Design the fixed head of a toy robot with a see-through red body. It must look like a robot's head with a face and an antenna. Datum: top of the torso's roof on the seam between its front and rear shells; x to the rear, z up.
- The roof is 1.5 mm thick and falls to z = -0.4 at x = -15 and x = 14.
- Each shell has a slot in the roof, open at the seam and 6.3 mm wide at its end. The slots end at x = -15.55 and x = 12.65.
- The head is laid in the front shell, and the rear shell then closes on it. No other fastening is available.
- The shoulders rise 3.2 mm above the roof from 17.5 mm either side of the middle.
- Printed films, 0.2 mm thick, go on the face and, as 8.6 mm discs, on both sides.
- A child may pull the head upward with 67 N.
- 50,000 a year.

Since the shells close around the head, it needs no screws: two feet slide into the roof's slots from the seam and hook under it. Each is 6 mm wide and 1.4 mm thick, with a toe that reaches 1.8 mm outward. The roof falls away outward, so it bears on the outer edge of the toe's flat, 2 mm off the foot's middle. A plain foot would only just hold a pull at the head's middle: at 33.5 N a foot, bending is 33.5 x 2 / 1.96 = 34 MPa, with 4 MPa of tension on top, and ABS bears 40 MPa or so.

But a child pulls at the antenna. The toes bear 30.5 mm apart and the antenna stands 20.7 mm behind the front one, so the rear foot takes 67 x 20.7 / 30.5 = 45.5 N, and a plain one would fail at 46 + 5 = 51 MPa. The antenna also stands 8.6 mm to one side, so the head tips onto the ends of its toes, 3 mm off the middle, and the far side of its collar presses on the roof with 67 x 5.6 / 19.8 = 19 N. That adds 19 x 16.7 / 30.5 = 10.4 N to the rear foot, which makes 56 N.

So each foot has two ribs on its inner side, 0.8 mm thick and 4 mm deep. Its middle then lies 3.1 mm from the load, and it bears 56 x 3.1 / 19.1 = 9 MPa of bending outward, 56 x 3 / 19.1 = 9 MPa sideways and 4 MPa of tension, 22 MPa together. The toe is 2.5 mm thick: 1.4 mm would bear 56 x 1.3 / 1.96 = 37 MPa at its root, and 2.5 mm bears 56 x 1.3 / 6.25 = 12 MPa, or twice that if only half its width helps. The sharp corner between foot and toe remains a point to test. The ribs run on up the inside to the leaning face and the ceiling, since the core is drawn downward and would catch above a shorter rib.

Transparent red ABS matches the body. It is moulded as a hollow shell, open below, with walls of about 1.5 mm; two side cores form the toes. If the collar, the chin, the front of the ears and the cap on top were solid, they would be about 3 to 4 mm thick and would sink, so they are cored from below to leave about 1.5 mm. Over each foot the collar, and the chin with it, stays whole for a width of 8 mm, because the toe bars the core's way. It is about 4 mm thick there, and the stubs at the collar's rear corners are up to 2.8 mm. These spots may sink, and the ribs, 1.2 mm thick at the top, may show as faint lines on the back: the first mouldings must be looked at for both.

The collar is 16.8 mm to each side, which leaves 0.7 mm to the shoulders. The face leans back 27 degrees and has a recess 0.4 mm deep, so the film's edge lies below the surface. The antenna rises to 35 mm and is cored at its root, where it would otherwise be thick enough to sink. Its tip, from 28 mm up, is solid and about 4 mm thick, so it may sink too and must be looked at on the first mouldings.

CAD program (CadQuery, mm):

```python
"""Head."""

from math import cos, radians, sin, tan
import cadquery as cq

WALL = 1.5
DRAFT = 1.0
RIB_DRAFT = 0.6
COLLAR_ROWS = [(0, -19.3, 15, 16.8, 5), (3, -19, 14.8, 16.5, 5)]
STUB_X, STUB_Y = (9, 16), (13.6, 16.2)
FACE_FOOT, FACE_TILT = (-15.2, 8.4), 27
HEAD_ROWS = [(0, -15.5, 12.6, 14.6, 2.5), (FACE_FOOT[1], FACE_FOOT[0], 12.2, 14.2, 2.5), (19.4, FACE_FOOT[0] + 11 * tan(radians(FACE_TILT)), 11, 13.4, 2.5),
             (21.4, FACE_FOOT[0] + 13 * tan(radians(FACE_TILT)), 9.6, 12.6, 2.5), (22.4, -6.6, 7.8, 11.2, 2.5), (22.9, -5.4, 6, 9.6, 2.5)]
HEAD_WALLS = [(1.5, 0), (1.6, 0.4), (1.7, 0.4), (1.7, 0.8), (1.4, 0.9)]  # how far the inside lies in from each row, and below it
CAP_ROWS = [(22.4, -5, 3.6, 5.8, 1), (24.4, -4.2, 2.8, 5, 1)]
CHIN_ROWS = [(2.8, -17.6, -14, 11.8, 1), (5.9, -15.4, -14, 11.4, 0.6)]
CHIN_ROOM = [(0, -17.7, -11, 10.6, 1), (6, -13.4, -11, 9.9, 0.6)]  # the hollow behind the chin, open below
MASK_BACK, MASK_RISE = -7.2, 0.3  # the face is a mask that stands proud of the head's sides
VISOR, VISOR_DEEP, VISOR_CORNER = (11.6, 10.8, 1.8, 12.6), 0.4, 0.8  # half widths below and above, from and to up the face
EAR = [(-6.8, 2), (9.8, 2), (8.6, 16.2), (-2.2, 16.2), (-6.6, 9.6)]
EAR_Y = 16.3
EAR_ROOM = [(0, -5.4), (9, -5.4), (14.6, -2.4)]  # height and front of the hollow behind an ear
ANTENNA_AT, ANTENNA = (4, -8.6), [(21, 5.6), (28, 5.2), (28.6, 4.1), (35, 3.7)]
HEAD_FEET, FOOT_W, FOOT_T, TOE, TOE_Z = (-14, 11.1), 6, 1.4, 1.8, -2.15  # two feet hook under the roofs of the shells
TOE_T, RIB_T, RIB_DEEP, RIB_Y = 2.5, 0.8, 4, 2.3  # two ribs stiffen each foot against a pull at the antenna


def lean(height, draft=DRAFT):
    return abs(height) * tan(radians(draft))


def inset(points, by):
    """A polygon with all its sides moved inward."""
    corners = [cq.Vector(*p) for p in points]
    way = 1 if sum(a.cross(b).z for a, b in zip(corners, corners[1:] + corners[:1])) > 0 else -1
    moved = []
    for before, here, after in zip(corners[-1:] + corners[:-1], corners, corners[1:] + corners[:1]):
        m, n = (cq.Vector(0, 0, way).cross(side.normalized()) for side in (here - before, after - here))
        moved.append((here + (m + n) * (by / (1 + m.dot(n)))).toTuple()[:2])
    return moved


def both_sides(half):
    return half + [(-x, y) for x, y in half[::-1]]


def rectangle(x, y):
    return [(x[0], y[0]), (x[1], y[0]), (x[1], y[1]), (x[0], y[1])]


def about(half):
    return -half, half


def polygon(points, z=0, radius=0, plane=cq.Plane.XY()):
    """The wire of a polygon at height z over the plane, with one corner radius."""
    wire = cq.Wire.makePolygon([plane.toWorldCoords((x, y, z)) for x, y in points], close=True)
    return wire.fillet2D(radius, wire.Vertices()) if radius else wire


def loft(wires):
    return cq.Workplane(obj=cq.Solid.makeLoft(wires, True))


def pad(points, z, radius=0, draft=DRAFT, plane=cq.Plane.XY()):
    """Extrudes a polygon from z[0] to z[1], narrowing by the draft on the way."""
    return loft([polygon(points, z[0], radius, plane), polygon(inset(points, lean(z[1] - z[0], draft)), z[1], radius, plane)])


def turned(steps, at):
    """A round boss or hole through (height, diameter) steps."""
    profile = [(0, steps[0][0]), *((d / 2, z) for z, d in steps), (0, steps[-1][0])]
    return cq.Workplane("XZ", origin=(*at, 0)).polyline(profile).close().revolve(360, (0, 0, 0), (0, 1, 0))


def post(d, z, at, draft=RIB_DRAFT):
    """A round boss or hole of diameter d at z[0], narrowing by the draft on the way to z[1]."""
    return turned([(z[0], d), (z[1], d - 2 * lean(z[1] - z[0], draft))], at)


def level(row, inward=0, lower=0):
    z, x0, x1, half, radius = row
    return polygon(inset(rectangle((x0, x1), about(half)), inward), z - lower, max(radius - inward, 0.6))


FACE = cq.Plane((FACE_FOOT[0], 0, FACE_FOOT[1]), (0, -1, 0), (-cos(radians(FACE_TILT)), 0, sin(radians(FACE_TILT))))
EAR_PLANES = [cq.Plane((0, way * EAR_Y, 0), (-way, 0, 0), (0, way, lean(1, 2))) for way in about(1)]
FOOT_RIBS = [rectangle((x - way * RIB_DEEP, x + way * 0.5), (y - RIB_T / 2, y + RIB_T / 2)) for x, way in zip(HEAD_FEET, about(1)) for y in about(RIB_Y)]


def visor_outline():
    below, above, start, end = VISOR
    return both_sides([(below, start), (above, end)])


mask = loft([level((z, x0, x1, half + MASK_RISE, radius - 0.6)) for z, x0, x1, half, radius in HEAD_ROWS[:4]])
mask = mask.intersect(pad(rectangle((-25, MASK_BACK), about(20)), (0, 25)))

# all that the core fills, except behind the ears
room = loft([level(row, WALL, lower) for row, lower in zip(COLLAR_ROWS, (0, WALL))])
room = room.union(loft([level(row) for row in CHIN_ROOM]))
room = room.cut(pad(rectangle(about(20), about(FOOT_W / 2 + 1)), (7, -1), draft=RIB_DRAFT))  # collar and chin stay whole over the feet
room = room.union(loft([level(row, *inward) for row, inward in zip(HEAD_ROWS, HEAD_WALLS)]))
room = room.union(loft([level(row, WALL, WALL) for row in CAP_ROWS]))
for rib in FOOT_RIBS:  # up to the face and the ceiling, so that the core can be drawn
    room = room.cut(pad(rib, (0, 23), draft=-RIB_DRAFT))

head = loft([level(r) for r in HEAD_ROWS])
for rows in (COLLAR_ROWS, CAP_ROWS, CHIN_ROWS):
    head = head.union(loft([level(r) for r in rows]))
head = head.union(mask)
for way in about(1):  # the collar's sides run on into stubs
    head = head.union(pad(rectangle(STUB_X, [way * y for y in STUB_Y]), (0, COLLAR_ROWS[1][0] - 0.2), 1))
for plane in EAR_PLANES:
    head = head.union(pad(inset([(x * plane.xDir.x, z) for x, z in EAR], -0.5), (-3, 0), 1, 9, plane))
visor = cq.Solid.extrudeLinear(polygon(visor_outline(), -VISOR_DEEP, VISOR_CORNER, FACE), [], cq.Vector(0, 0, 2))
head = head.cut(cq.Workplane(obj=visor))
head = head.union(turned(ANTENNA, ANTENNA_AT))
head = head.edges(">Z").fillet(0.8)
head = head.cut(room)
for way in about(1):  # hollows behind the ears
    head = head.cut(loft([polygon(inset(rectangle((x, 8), (way * 11, way * (EAR_Y - WALL - 0.1))), lean(z, 2)), z, 0.5) for z, x in EAR_ROOM]))
for x, way in zip(HEAD_FEET, about(1)):
    side = [(0, 0), (FOOT_T, 0), (FOOT_T, TOE_Z), (FOOT_T + TOE - 0.5, TOE_Z), (FOOT_T + TOE, TOE_Z - 0.3), (FOOT_T + TOE, TOE_Z - TOE_T), (0.1, TOE_Z - TOE_T)]
    head = head.union(cq.Workplane("XZ").polyline([(x + way * out, z) for out, z in side]).close().extrude(FOOT_W / 2, both=True))
for rib in FOOT_RIBS:
    head = head.union(pad(rib, (0, TOE_Z - TOE_T), draft=RIB_DRAFT))
head = head.cut(post(2.2, (ANTENNA[0][0] - 1, ANTENNA[1][0]), ANTENNA_AT, DRAFT))

result = head
```
